- Front skin of a cooker's control panel. It is wiped often and splashed with oil.
- 500 a year.
- Datum: middle of the display, y up the panel.
- Display: 76 x 22 mm visible. Its clear pane lies flush in a panel cut-out of 80.4 x 26.4 mm.
- Light bar: 78 x 5 mm visible, at y −79.5, its pane in a cut-out of 82.4 x 9.4 mm.
- The panes have no other hold, at the front or behind.
- Seven rubber keys come through, 1.3 mm proud of the panel: two of 16 x 8 at (±24, −20.5); two of 13 x 10 at (±16, −50.5); two of 10 x 12.5 at (0, −35) and (0, −66); a round one of 12 at (0, −50.5). The six long keys have fully round ends. The panel's holes are 0.5 mm larger all round.
- The panel is flat down to y −97.
- Fastener ends to hide: (±55, 10), (±55, −72) and (−75, −30).

Besides looking tidy, this skin holds two panes and hides five fastener ends. Self-adhesive polyester film does all three, and oil doesn't harm it. At 0.5 mm thick it leaves the keys 0.8 mm proud, enough to feel.

It measures 184 x 113 mm, from y 23 down to −90. That covers every fastener by at least 10 mm. The openings show just the visible areas, so the film laps 2 mm onto each pane, glues it, and bridges the gap round it.

The key openings have 0.25 mm of play, half of the panel's. They cover the edge of the panel's holes without gripping the keys.

The corners are rounded, 5 mm at the top and 16 mm at the bottom, which also makes them harder to peel. The lower edge is set by the light bar's cut-out, which ends at y −84.2. A film down to y −85 would still hide every fastener, but only 0.8 mm of it would stick to the panel below the cut-out. That is too little for an edge that is wiped often: it could lift, let oil in and loosen the light bar's pane. Down to y −90, 5.8 mm sticks there, and the panel is still flat. Laser cutting suits film with this many openings.

The part in CadQuery (millimetres):

```python
"""Overlay."""

import cadquery as cq

OVERLAY, OVERLAY_TOP, OVERLAY_T, OVERLAY_CORNERS = (184, 113), 23, 0.5, (5, 16)
VIEW = (76, 22)
LIGHT = (78, 5)
LIGHT_AT = -79.5
PAD_AT, ARROW_X, ARROW_Y, SOFT_KEY_AT = -50.5, 16, 15.5, (24, -20.5)
KEYS = [  # x, y, width, height
    *[(side * SOFT_KEY_AT[0], SOFT_KEY_AT[1], 16, 8) for side in (-1, 1)],
    *[(side * ARROW_X, PAD_AT, 13, 10) for side in (-1, 1)],
    *[(0, PAD_AT + side * ARROW_Y, 10, 12.5) for side in (-1, 1)],
    (0, PAD_AT, 12, 12),
]


def key_cutters(play):
    cutters = cq.Workplane("XY")
    for x, y, w, h in KEYS:
        key = cq.Workplane("XY", origin=(x, y, 0))
        if w == h:
            key = key.circle(w / 2 + play)
        else:
            key = key.slot2D(max(w, h) + 2 * play, min(w, h) + 2 * play, 90 * (h > w))
        cutters = cutters.add(key.extrude(OVERLAY_T))
    return cutters


low, (small, large) = OVERLAY_TOP - OVERLAY[1], OVERLAY_CORNERS
view = cq.Workplane("XY").rect(*VIEW).extrude(OVERLAY_T).edges("|Z").fillet(1.5)
light = cq.Workplane("XY", origin=(0, LIGHT_AT, 0)).slot2D(*LIGHT).extrude(OVERLAY_T)

overlay = (
    cq.Workplane("XY", origin=(0, low, 0))
    .box(*OVERLAY, OVERLAY_T, centered=(True, False, False))
    .edges("|Z and <Y")
    .fillet(large)
    .edges("|Z and >Y")
    .fillet(small)
    .cut(view)
    .cut(light)
)
for key in key_cutters(0.25).vals():
    overlay = overlay.cut(cq.Workplane(obj=key))

result = overlay
```
